The upright on the opening edge of a framed cupboard door, hinged on its left. It carries the knob and the catch's striker. Heights are from the door's bottom edge, 531 mm below its top.

The rails are 22 mm thick. Their tenons are 7.8 thick, 7 mm behind the face, and reach 51 mm past the door's panel opening; they are 30 high at the very bottom and 36 at the very top. The panel's edge is 7.9 thick, lies in the same plane and reaches 9 mm past the opening.

The knob sits at 301.5 mm, on one 4 by 40 screw from behind. The striker has two 2.5 by 16 screws, 7.5 mm from the outer edge, at 342 and 355 mm. A fixed shelf stops the rear face near 270 mm.

A child may hang 150 N on the knob, which puts about 21 Nm on each corner. 40 a year.

The corners decide this piece. I use the tenons' full 51 mm by making the stile exactly that wide and slotting it right through, open at the ends. The lower joint then has two glued cheeks of 30 by 51, and 21 Nm puts about 0.7 MPa on them, against about 3 that such a joint should bear.

The stile is pine, 22 thick and 531 long. The slots are 8 wide, which leaves 7 mm of wood on each side. A groove of the same width, 10 deep, runs the whole inner edge, so the panel keeps 1 mm of room beyond its 9.

The knob's hole lies in the middle of the width, in solid wood beyond the groove, and is countersunk at the rear so that the screw head does not stand out. The striker's pilots are 1.8 mm in diameter and 15 deep.

The part in FreeCAD (millimetres):

```python
"""Latch stile right."""

import FreeCAD as App
import Part
from FreeCAD import Vector


def span(centre, size):
    return centre - size / 2, centre + size / 2


T = 22  # thickness of the door's stiles and rails
TENON_T = 8
MORTISE_Y = span(T / 2, TENON_T)
SCREW = (4, 40)
SMALL_SCREW = (2.5, 16)
PILOT, CLEAR = {4.5: 3, 4: 2.8, 3.5: 2.5, 3: 2, 2.5: 1.8}, {4.5: 5, 4: 4.5, 3: 3.5, 2.5: 2.8}
PLINTH_H = 100
MID_Z = 636
DOOR_GAP = 2.5
DOOR_H = MID_Z - PLINTH_H - 2 * DOOR_GAP
DOOR_Z = PLINTH_H + DOOR_GAP
DOOR_STILE_W, DOOR_TOP_H, DOOR_BOTTOM_H = 51, 52, 40
GROOVE = 10
TOP_GROOVE = 16
DOOR_SLOTS = [(0, DOOR_BOTTOM_H - GROOVE), (DOOR_H - DOOR_TOP_H + TOP_GROOVE, DOOR_H)]  # open mortises, right through the stile
KNOB_Z = 404
CATCH_Z = 451
PIVOT = 5
STRIKER_T = 2
STRIKER_SCREWS = [(15, -6.5), (15, 6.5)]


def block(x, y, z):
    return Part.makeBox(x[1] - x[0], y[1] - y[0], z[1] - z[0], Vector(x[0], y[0], z[0]))


def door_stile():
    stile = block((0, DOOR_STILE_W), (0, T), (0, DOOR_H))
    stile = stile.cut(block((0, GROOVE), MORTISE_Y, (0, DOOR_H)))
    for slot in DOOR_SLOTS:
        stile = stile.cut(block((0, DOOR_STILE_W), MORTISE_Y, slot))
    return stile.removeSplitter()


result = door_stile()

# knob screw, countersunk in the y = T face
knob = Vector(DOOR_STILE_W / 2, T, KNOB_Z - DOOR_Z)
result = result.cut(Part.makeCylinder(CLEAR[SCREW[0]] / 2, T, knob, Vector(0, -1, 0)))
result = result.cut(Part.makeCone(SCREW[0], 0, SCREW[0], knob, Vector(0, -1, 0)))

# striker pilots in the y = 0 face
for x, z in STRIKER_SCREWS:
    pilot = Vector(DOOR_STILE_W + DOOR_GAP + PIVOT - x, 0, CATCH_Z - DOOR_Z + z)
    result = result.cut(
        Part.makeCylinder(PILOT[SMALL_SCREW[0]] / 2, SMALL_SCREW[1] - STRIKER_T + 1, pilot, Vector(0, 1, 0))
    )

Part.show(result)
```
